Between the two upper decks of a robot's drive tower, 72 mm apart, stands a column that an M8 steel screw passes right through. The screw clamps the stack with 740 N through a spring squeezed by 0.35 mm, and tendons add 200 N of compression. Both decks are 3 mm thick with 11 mm centre holes. At 10 mm from the axis, a 3 mm dowel stands 4 mm into the column from below; a second, 12 mm long and straight above the first, must project 2.5 mm into the deck above. Slanting tendon tubes leave a clear circle of 42 mm. The tower is assembled at 25 °C and may cool to 5 °C without coming loose. The yearly need is ten, and low weight matters.

With tubes passing just outside a 42 mm circle, a 38 mm column leaves 2 mm all round and still gives the decks a wide seat. It is turned from acetal rod for low weight.

Acetal shrinks more than the steel screw: 72 mm x 98 x 10⁻⁶ x 20 K = 0.14 mm. The spring keeps about 0.2 mm of its squeeze, so the joint stays loaded overnight.

The through hole is 8.5 mm, drilled from both ends so that each drill goes only a little past halfway. Spigots 10.6 mm across and 1.2 mm long centre the decks.

The two dowel holes differ. The lower one is 3.4 mm and 5 mm deep, so the column slides over the dowel that is already there. The upper is 2.95 mm and 9.5 mm deep, which grips its dowel and leaves 2.5 mm standing.

CAD program (FreeCAD, mm):

```python
"""Upper column."""

import math
import FreeCAD as App
import Part
from FreeCAD import Vector

COLUMN_D, COLUMN_H = 38, 72
SPIGOT_D = 10.6
SPIGOT_H = 1.2
M8_CLEAR = 8.5
DOWEL_R = 10
DOWEL_AZIMUTH = 180
DOWEL_SEAT, DOWEL_HOLE, DOWEL_DEEP, DOWEL_SHALLOW = 2.95, 3.4, 9.5, 5
EDGE = 0.4


def polar(radius, azimuth, z=0):
    return Vector(radius * math.sin(math.radians(azimuth)), -radius * math.cos(math.radians(azimuth)), z)


DOWEL_AT = polar(DOWEL_R, DOWEL_AZIMUTH)


def point_depth(d):
    """Of a 118 degree drill."""
    return d / 2 / math.tan(math.radians(59))


def turned(profile):
    """A round piece from its half section (r, z)."""
    points = [Vector(r, 0, z) for r, z in profile]
    face = Part.Face(Part.makePolygon(points + points[:1]))
    return face.revolve(Vector(0, 0, 0), Vector(0, 0, 1), 360)


def drilled(d, depth):
    """A blind hole that goes down from z = 0."""
    return turned([(0, 0), (d / 2, 0), (d / 2, -depth), (0, -depth - point_depth(d))])


def spigot_end(d):
    """The half section of an end that stands on a plate."""
    return [(SPIGOT_D / 2 - EDGE, -SPIGOT_H), (SPIGOT_D / 2, EDGE - SPIGOT_H), (SPIGOT_D / 2, 0), (d / 2 - EDGE, 0), (d / 2, EDGE)]


DOWEL_HOLES = {  # for the column under this one, then for this one: diameter and depth in its lower end, then in its upper end
    "lower": [(DOWEL_SEAT, DOWEL_DEEP), (DOWEL_SEAT, DOWEL_SHALLOW)],
    "upper": [(DOWEL_HOLE, DOWEL_SHALLOW), (DOWEL_SEAT, DOWEL_DEEP)],
}
name = "upper"
bore = [(M8_CLEAR / 2, -SPIGOT_H)]

half = [*bore, *spigot_end(COLUMN_D)]
part = turned([*half, *((r, COLUMN_H - z) for r, z in half[::-1])])
ends = (
    App.Placement(DOWEL_AT, App.Rotation(Vector(1, 0, 0), 180)),
    App.Placement(DOWEL_AT + Vector(0, 0, COLUMN_H), App.Rotation()),
)
for (d, depth), end in zip(DOWEL_HOLES[name], ends):
    part = part.cut(drilled(d, depth).transformed(end.toMatrix()))

result = part
Part.show(result)
```
